Vertical slide of a soldering robot's head. It carries the turning tool shaft and its motor, 2.7 kg in all, over 100 mm. 300 a year.

Datum: the plane on which the shaft's bearing brackets sit, in line with the shaft, at the slide's middle; x right, y back, z up, in mm. The shaft is at y −50.

- Two guide blocks: faces at y 25, centres x −24, z ±25; M3 threads on 20 × 20, 3.5 deep.
- Belt clamp: face y 7, M3 threads at x 0.9, z ±9.
- Switch flag: under y 7, M3 screws from behind at x 23.8, z ±5.
- Bearing brackets at z −54 and 25: M4 threads at x ±10, 3 mm dowels at x ±16.5.
- Motor plate: underside z 65, M3 screws at x ±31, y 3.5.
- Housing walls at x ±43; end stops 230 apart.
- The belt needs the space behind y 7 right of x −5.

The rail stands left of the shaft and the belt runs beside it, so the slide needs two thicknesses. It is 25 mm thick over the guide blocks and 7 mm over the belt, with the step at x −5. I mill it from aluminium 6061-T6 in three set-ups: from the front, from behind, and on end for the motor plate's threads. It lies on the finished bracket face while the blocks' face is cut, which keeps the two parallel.

The length is 130 mm: the stops' 230 mm less the 100 mm stroke. The width of 78 mm leaves 3 and 5 mm to the housing.

The blocks' screws sit in deep counterbores with 7 mm of metal under their heads. An M3 × 10 then enters the block by 3 mm of its 3.5. The brackets are screwed from behind, with 3 mm under the heads, and dowels set their line.

The weight hangs 75 mm in front of the guide blocks' faces: 2.7 × 9.81 × 0.075 = 2 N m. Over blocks 50 mm apart that is 40 N on each.

The part in CadQuery (millimetres):

```python
"""Z slide, in its belt drive's frame: x to the left from the belt's middle, y down from the slide's middle, z to the front from the floor of the belt's trough.

The brief's x, y and z are 15 - x, 42 - z and -y here.
"""

import cadquery as cq

SIDES = (-1, 1)
PITCH = {3: 0.5, 4: 0.7, 5: 0.8, 6: 1, 8: 1.25}
CORE = {3: 2.5, 4: 3.3, 5: 4.2, 6: 5, 8: 6.8}
CLEARANCE = {3: 3.4, 4: 4.5, 5: 5.5, 6: 6.6, 8: 9}
COUNTERBORE = {3: 6.5, 4: 7.5, 5: 9.5, 6: 11, 8: 14}
DOWEL_FIT, DOWEL_ROOM = 0.02, 1  # dowels (ISO 2338) stand in reamed holes, so much tight in one piece and easy in the other
SLIDE_Z = 650
SEAT_H = 22
PULLEY_D = 18.4
BELT_T = 1.4
GUIDE_H = 13
BLOCK_HOLES = 20
BLOCK_SPACING = 50
SADDLE_H, SADDLE_T = SEAT_H + GUIDE_H, 7
CLAMP_T = 7
CLAMP_X = PULLEY_D / 2 + BELT_T
SWITCH_X = -17.8
FLAG_FOOT = 14
Z_BELT_X = 15
Z_RAIL_X = -24
Z_SEAT_H = 4
Z_STEP_X = -5
SLIDE_L, SLIDE_X = 130, (-40, 38)
BRACKET_Z = (596, 675)
R_PLATE = (76, 46, 4)
R_PLATE_SCREWS = 62


def four(width, height, x=0, y=0):
    """The corners of a rectangle about x, y."""
    return [(x + i * width / 2, y + j * height / 2) for i in SIDES for j in SIDES]


TWO_BLOCKS = (-BLOCK_SPACING / 2, BLOCK_SPACING / 2)
BLOCK_SCREWS = [p for y in TWO_BLOCKS for p in four(BLOCK_HOLES, BLOCK_HOLES, Z_BELT_X - Z_RAIL_X, y)]
CLAMP_TOP_SCREWS = [(CLAMP_X + CLAMP_T / 2, side * 9) for side in SIDES]
FLAG_SCREWS = [(SWITCH_X + FLAG_FOOT - 5, side * 5) for side in SIDES]
BRACKET_SCREWS = [(Z_BELT_X + side * 10, SLIDE_Z - z) for z in BRACKET_Z for side in SIDES]
BRACKET_DOWELS = [(Z_BELT_X + side * 16.5, SLIDE_Z - z) for z in BRACKET_Z for side in SIDES]
R_PLATE_BOLTS = [(Z_BELT_X + side * R_PLATE_SCREWS / 2, SADDLE_H + SADDLE_T / 2) for side in SIDES]


def make_z_slide():
    # Thick over the guide blocks, thin over the belt
    left, right, step, front = Z_BELT_X - SLIDE_X[0], Z_BELT_X - SLIDE_X[1], Z_BELT_X - Z_STEP_X, SADDLE_H + SADDLE_T
    back = Z_SEAT_H + GUIDE_H
    slide = (
        cq.Workplane("XZ")
        .polyline([(right, front), (left, front), (left, back), (step, back), (step, SADDLE_H), (right, SADDLE_H)])
        .close()
        .extrude(SLIDE_L / 2, both=True)
    )

    # Guide blocks, belt clamp and switch flag
    slide = (
        slide.faces(">Z").workplane(origin=(0, 0, 0))
        .pushPoints(BLOCK_SCREWS)
        .cboreHole(CLEARANCE[3], COUNTERBORE[3], front - back - SADDLE_T)
    )
    slide = slide.faces(">Z").workplane(origin=(0, 0, 0)).pushPoints(CLAMP_TOP_SCREWS).hole(CLEARANCE[3])
    slide = slide.faces(">Z").workplane(origin=(0, 0, 0)).pushPoints(FLAG_SCREWS).hole(3)

    # Shaft brackets, screwed on from the back
    slide = slide.faces(">Z").workplane(origin=(0, 0, 0)).pushPoints(BRACKET_SCREWS).hole(CLEARANCE[4])
    heads = (
        cq.Workplane("XY")
        .pushPoints(BRACKET_SCREWS)
        .circle(COUNTERBORE[4] / 2)
        .extrude(front - 3)
    )
    slide = slide.cut(heads)
    slide = (
        slide.faces(">Z").workplane(origin=(0, 0, 0))
        .pushPoints(BRACKET_DOWELS)
        .hole(3 - DOWEL_FIT, SADDLE_T + DOWEL_ROOM)
    )

    # Tapped holes in the upper end, with room for the tap under the tip
    thread = 12 - R_PLATE[2] + 2 * PITCH[3]
    slide = slide.faces("<Y").workplane(origin=(0, 0, 0)).pushPoints(R_PLATE_BOLTS).hole(3, thread)
    slide = slide.faces("<Y").workplane(origin=(0, 0, 0)).pushPoints(R_PLATE_BOLTS).hole(CORE[3], thread + 2 * PITCH[3])
    return slide


result = make_z_slide()
```
